Design the removable panel for two opposite sides of an electrical cabinet, 120 a year, which keeps hands out and lets cooling air through. From the middle of its lower edge, the frame is 757 mm wide and the cabinet's top starts at 667 mm; M6 threads wait at 358.5 mm to either side, at heights of 25, 336 and 651 mm, and one more in the middle at 25. An M6 earth stud with a 14 mm flange is later welded to the inner face, 76 mm up and, seen from outside, 160 mm to the right of the middle. On one of the two sides a rail of the frame lies against the panel, from 92 to 132 mm up. A fan with 92 cm² of free area sits 520 mm up in a neighbouring panel, and a 12 mm test finger must not pass any opening.

The panel carries nothing but itself and its earth stud, so 1.5 mm mild steel sheet, laser cut and left flat, is enough. The stud stands on plain sheet beside the slots, and its spot is kept free of paint, because painted screws are no sure earth. It measures 757 × 667 mm and covers the frame from edge to edge. Seven 7 mm holes leave the M6 screws 1 mm of play for the errors of a welded frame.

Air passes through eleven upright slots, 10 mm wide and 136 long, at a pitch of 21.5. They stop the 12 mm test finger. Together they open 11 × 13.4 = 147 cm², more than the fan's own 92, so one panel alone does not throttle it. On the side with the rail, the lowest 10 mm of each slot are covered, which leaves 137 cm², still more than the fan's. The slots lie between 122 and 258 mm up, well below the fan, so that air has to cross the cabinet's height on its way.

The model, in build123d:

```python
"""Side panel."""

import math
from collections import namedtuple
from build123d import *

Holes = namedtuple("Holes", "face points d depth kind fine", defaults=[0])  # kind: clear, sunk (countersunk), flat, blind, ream, socket (reamed blind), tap (blind, depth of thread) or thread (through); fine: a fine pitch
Recess = namedtuple("Recess", "floor d height lead", defaults=[0])  # round, from its floor up; lead: chamfer at its mouth
Pocket = namedtuple("Pocket", "floor w h r height")
PITCH = {3: 0.5, 4: 0.7, 5: 0.8, 6: 1, 8: 1.25, 10: 1.5, 12: 1.75, 14: 1.5, 16: 2}  # M14 is a fine thread
TAP_DRILL = {3: 2.5, 4: 3.3, 5: 4.2, 6: 5, 8: 6.8, 10: 8.5, 12: 10.2, 14: 12.5, 16: 14}
DRILL_POINT, RUN_OUT, SINK = 140, 3, 0.6  # point angle; pitches of plain hole under a blind thread; depth of countersinks
X, Y, Z = Vector(1, 0, 0), Vector(0, 1, 0), Vector(0, 0, 1)


def face(x, y, z, out=Z):
    """The plane through a point that looks out of the metal."""
    return Plane((x, y, z), x_dir=Y if abs(Vector(out).X) > 0.9 else X, z_dir=out)


CABINET = 760
CABINET_H = 675
SKIN = 1.5
FLOOR_T = 5
TOP_T = 8
TUBE = 40
FRAME = CABINET - 2 * SKIN
POST_AT = (FRAME - TUBE) / 2
POST_L = CABINET_H - FLOOR_T - TOP_T
PANEL_W, PANEL_H = FRAME, CABINET_H - TOP_T
PANEL_ROWS = (TUBE / 2, POST_L / 2, POST_L - 16)  # screws, from the foot of a post
PANEL_SCREWS = [(side * POST_AT, FLOOR_T + z) for z in PANEL_ROWS for side in (1, -1)] + [(0, FLOOR_T + PANEL_ROWS[0])]
PANEL_HOLES = Holes(face(0, 0, SKIN), PANEL_SCREWS, 7, SKIN, "clear")
SLOTS, SLOT_PITCH, SLOT_W, SLOT_L, SLOT_AT = 11, 21.5, 10, 136, (-76, 190)


def outline(points, at=Plane.XY):
    return at * Face(Wire.make_polygon([Vector(*p) for p in points]))


def spun(profile, at=Plane.XY):
    """The solid of a profile of (radius, height) about the plane's z."""
    return at * Solid.revolve(outline(profile, Plane.XZ), 360, Axis.Z)


def turned(profile, at=Plane.XY, mode=Mode.ADD):
    revolve(at * outline(profile, Plane.XZ), Axis(at.origin, at.z_dir), mode=mode)


def steps(*rows, bore=()):
    """A profile from steps of (diameter, from, to), outside and inside, each listed upward; a fourth figure ends a cone."""
    def side(rows):
        return [p for d, a, b, *end in rows for p in ((d / 2, a), ((end[0] if end else d) / 2, b))]
    points = side(rows) + (side(bore) or [(0, rows[0][1]), (0, rows[-1][2])])[::-1]
    return [p for k, p in enumerate(points) if p != points[k - 1]]


def drilled_depth(holes):
    return holes.depth + RUN_OUT * PITCH[holes.d] if holes.kind == "tap" else holes.depth


def cut(*features):
    """Takes holes, recesses and pockets out of the piece that is being built."""
    for f in features:
        if isinstance(f, Pocket):
            with BuildSketch(f.floor) as sketch:
                RectangleRounded(f.w, f.h, f.r)
            extrude(sketch.sketch, f.height, mode=Mode.SUBTRACT)
        elif isinstance(f, Recess):
            mouth = [(f.d, f.height - f.lead, f.height, f.d + 2 * f.lead), (f.d + 2 * f.lead, f.height, f.height + 0.2)] if f.lead else []
            turned(steps((f.d, 0, f.height - f.lead), *mouth), f.floor, Mode.SUBTRACT)
        else:
            profile = steps((f.d, -f.depth, 0))
            if f.kind == "sunk":
                profile = steps((f.d, -f.depth, -SINK), (f.d, -SINK, 0, f.d + 2 * SINK))
            if f.kind in ("blind", "socket"):
                profile = [(0, -f.depth - f.d / 2 / math.tan(math.radians(DRILL_POINT / 2))), *profile[:2], (0, 0)]
            if f.kind == "tap":
                r, deep = TAP_DRILL[f.d] / 2, drilled_depth(f)
                profile = [(0, -deep - r / math.tan(math.radians(DRILL_POINT / 2))), (r, -deep), (r, -f.depth), *profile[:2], (0, 0)]
            add([at * spun(profile) for at in places(f)], mode=Mode.SUBTRACT)


def places(holes, lift=0, on=Location()):
    """Where the screws of a set of holes stand, so far above its face."""
    return [on * holes.face.location * Pos(x, y, lift) for x, y in holes.points]


def plate(flat, thickness, *features):
    with BuildPart() as piece:
        extrude(flat, thickness)
        cut(*features)
    return piece.part


def round_holes(points, d):
    with Locations(*points):
        Circle(d / 2, mode=Mode.SUBTRACT)


def panel_blank():
    Rectangle(PANEL_W, PANEL_H, align=(Align.CENTER, Align.MIN))
    round_holes(PANEL_HOLES.points, PANEL_HOLES.d)


def side_panel_flat():
    with BuildSketch() as flat:
        panel_blank()
        with Locations(SLOT_AT), GridLocations(SLOT_PITCH, 0, SLOTS, 1):
            SlotOverall(SLOT_L, SLOT_W, rotation=90, mode=Mode.SUBTRACT)
    return flat.sketch


result = plate(side_panel_flat(), SKIN)
```
